Design the left half of the vented floor under a wafer robot's clean space (ISO class 1). Datum: cabinet middle x, front face y, floor z.

It rests at z 568 on a front ledge, y 72 to 96 (M4 thread at x -35, y 84), and on a rear flange, y 524 to 548 (M4 at x -180 and -420, y 534). Outside, it goes under a beam at z 570, x -505 to -550, with M5 threads at x -527.5, y 135 and 515. It is slid in from the side, below that beam. The right half begins at x 35.5.

The robot's column stands through the floor, from x -74.5 to beyond the joint, y 205.5 to 435. Cables pass down through a grommet for a 20 mm hole at x -480, y 255.

It must pass 0.09 m³/s downward at about 5 Pa, stand wiping with alcohol and water, and survive a hand's 100 N. 40 a year.

Air must fall through this floor evenly, and the sheet must fill the 2 mm between its ledges and the side beam. So it is 2 mm 304, laser-cut, folded once and passivated; there is no paint to wear off in the clean space.

Slots of 8 x 90 stand in four rows of 18, less one that makes room for the grommet. They open 71 x 8 x 90 = 51,100 mm², so the air passes at 0.09/0.0511 = 1.8 m/s. The pressure this needs is to be tested.

The cut-out for the column would leave a weak free edge. A lip folded 20 down stiffens it, 2.5 clear of the column.

The outer edge laps 28.5 under the beam and is flat, so the deck slides in below it.

Under a hand's 100 N I expect it to give 4 to 8 mm, still to be tested. I accept that, since nothing stands on it in use.

The part in CadQuery (millimetres):

```python
"""Deck left. Half of the slotted floor of the clean space. It spans from the bulkhead's ledge to the partition, and a lip stiffens the cut round the robot's column."""

import math
import cadquery as cq

CLEARANCE_D = {4: 4.5, 5: 5.5}


def mid(span):
    return (span[0] + span[1]) / 2


WIDTH = 1100
DEPTH = 650
CELL = 45
SIDE_X = WIDTH / 2
INNER_X = SIDE_X - 2 * CELL
OUTER_CORE_X = SIDE_X - CELL / 2
MID_BEAM_Z = (570, 660)
BEARER_X = (-72, 142)
PANEL_T = 2
PANEL_GAP = 0.5
BULKHEAD_Y = 70
LEDGE_Y = 96  # the bulkhead's lower edge is folded back under the decks
PARTITION_Y = 546
DECK_Z = (MID_BEAM_Z[0] - PANEL_T, MID_BEAM_Z[0])
DECK_Y = (BULKHEAD_Y + 2 * PANEL_T + PANEL_GAP, PARTITION_Y + PANEL_T)
DECK_SLOT, DECK_PITCH = (8, 90), (22, 110)
DECK_SCREWS = [(-OUTER_CORE_X, DEPTH / 2 - 190), (-OUTER_CORE_X, DEPTH / 2 + 190)]
DECK_EDGE_SCREWS = [(-180, PARTITION_Y - 12), (-420, PARTITION_Y - 12)]
DECK_LIP = 20
LEDGE_SCREWS = [(mid(BEARER_X) - 70, LEDGE_Y - 12)]
ALIGNER_AT = (-345, 230)
ROBOT_AT = (mid(BEARER_X), 325)
COLUMN_X = 108
COLUMN_Y = (-118, 110)
MAST_CLAMP_Y = 25
GROMMET_HOLE = 20
GROMMET_AT = (-480, ALIGNER_AT[1] + MAST_CLAMP_Y)

edge, first = -(OUTER_CORE_X + 6), -(INNER_X + 20)
count = int((abs(first - ROBOT_AT[0]) - COLUMN_X - 20) // DECK_PITCH[0]) + 1
vents = [
    (first + DECK_PITCH[0] * i, mid(DECK_Y) + DECK_PITCH[1] * (j - 1.5))
    for i in range(count)
    for j in range(4)
]
lip = ROBOT_AT[0] - (COLUMN_X + 4)
beside_column = (ROBOT_AT[1] + COLUMN_Y[0] - 4, ROBOT_AT[1] + COLUMN_Y[1] + 4)
inner_edge, cut_edge = ROBOT_AT[0] - PANEL_GAP, lip - 3 * PANEL_T

# sheet folded down beside the column, with an inside radius of PANEL_T
folded = (
    cq.Workplane("XZ", origin=(0, beside_column[1] - PANEL_T, 0))
    .moveTo(lip, DECK_Z[1] - DECK_LIP)
    .lineTo(lip, DECK_Z[1] - 2 * PANEL_T)
    .tangentArcPoint((lip - 2 * PANEL_T, DECK_Z[1]), relative=False)
    .lineTo(edge, DECK_Z[1])
    .lineTo(edge, DECK_Z[0])
    .lineTo(lip - 2 * PANEL_T, DECK_Z[0])
    .tangentArcPoint((lip - PANEL_T, DECK_Z[0] - PANEL_T), relative=False)
    .lineTo(lip - PANEL_T, DECK_Z[1] - DECK_LIP)
    .close()
    .extrude(beside_column[1] - beside_column[0] - 2 * PANEL_T)
)

result = (
    cq.Workplane("XY", origin=(0, 0, DECK_Z[1]))
    .polyline([
        (edge, DECK_Y[0]),
        (inner_edge, DECK_Y[0]),
        (inner_edge, beside_column[0]),
        (cut_edge, beside_column[0]),
        (cut_edge, beside_column[1]),
        (inner_edge, beside_column[1]),
        (inner_edge, DECK_Y[1]),
        (edge, DECK_Y[1]),
    ])
    .close()
    .extrude(-PANEL_T)
    .union(folded)
    .pushPoints([at for at in vents if math.dist(at, GROMMET_AT) > GROMMET_HOLE])
    .rect(*DECK_SLOT)
    .cutBlind(-PANEL_T)
    .pushPoints([GROMMET_AT])
    .hole(GROMMET_HOLE, PANEL_T)
    .pushPoints(DECK_SCREWS)
    .hole(CLEARANCE_D[5], PANEL_T)
    .pushPoints(DECK_EDGE_SCREWS + LEDGE_SCREWS)
    .hole(CLEARANCE_D[4], PANEL_T)
)
```
